Background: each pressure hull of a diving vessel has a dry equipment bay with a ballast tank behind it. This part separates the two and joins their tubes.

Requirements:
1. Join two drawn tubes in line, both 220 mm outside and 213 mm inside, permanently. Their ends may stand 10 to 20 mm apart.
2. Keep the dry bay at normal air pressure while the tank reaches 12 bar.
3. Withstand 10 bar of sea water outside.
4. Support both tube ends against buckling.
5. No cable, hose or screw needs to pass.
6. Make 100 a year, for salt water.

Since nothing passes through, the best seal is solid metal: a disc with a socket on each face, turned from both sides out of 6061-T6.

The disc carries 12 bar over a radius of 110.6 mm. At 12 mm thick it sees 76 MPa if its edge is held stiffly, and 126 MPa if the edge gives way completely. At 8 mm the second case would reach 284 MPa, above the metal's yield.

Each socket is 35 mm deep and 221.2 mm across, which leaves 0.6 mm all round for glue. The tank's end load of about 43 kN puts 1.8 MPa into that joint. The sockets' mouths are opened slightly so that the tubes enter without scraping off the glue. Outside, the part is a plain 226 mm cylinder, 82 mm long, and the stiff disc keeps both tube ends round.

The model, in CadQuery:

```python
"""Aft bulkhead."""

import cadquery as cq

TUBE_PLAY = 0.6
TUBE_D = 220
GLUE_BORE = TUBE_D + 2 * TUBE_PLAY
RING_D = 226
RING_LONG = 35
WEBS = {"Fore": 15, "Aft": 12}


def turned(*points):
    return cq.Workplane("XZ").polyline(points).close().revolve(360, (0, 0), (0, 1))


def glue_socket(floor, way):
    """Outline points of a socket for a tube's end, from its outside to its floor; it opens along z (1) or against it (-1)."""
    mouth, outside, bore = floor + way * RING_LONG, RING_D / 2, GLUE_BORE / 2
    return (outside, mouth - way * 0.5), (outside - 0.5, mouth), (bore + 0.8, mouth), (bore, mouth - way * 2), (bore, floor)


def make_aft_bulkhead():
    """z = 0 is its dry face."""
    return turned((0, 0), *glue_socket(0, -1)[::-1], *glue_socket(WEBS["Aft"], 1), (0, WEBS["Aft"]))


result = make_aft_bulkhead()
```
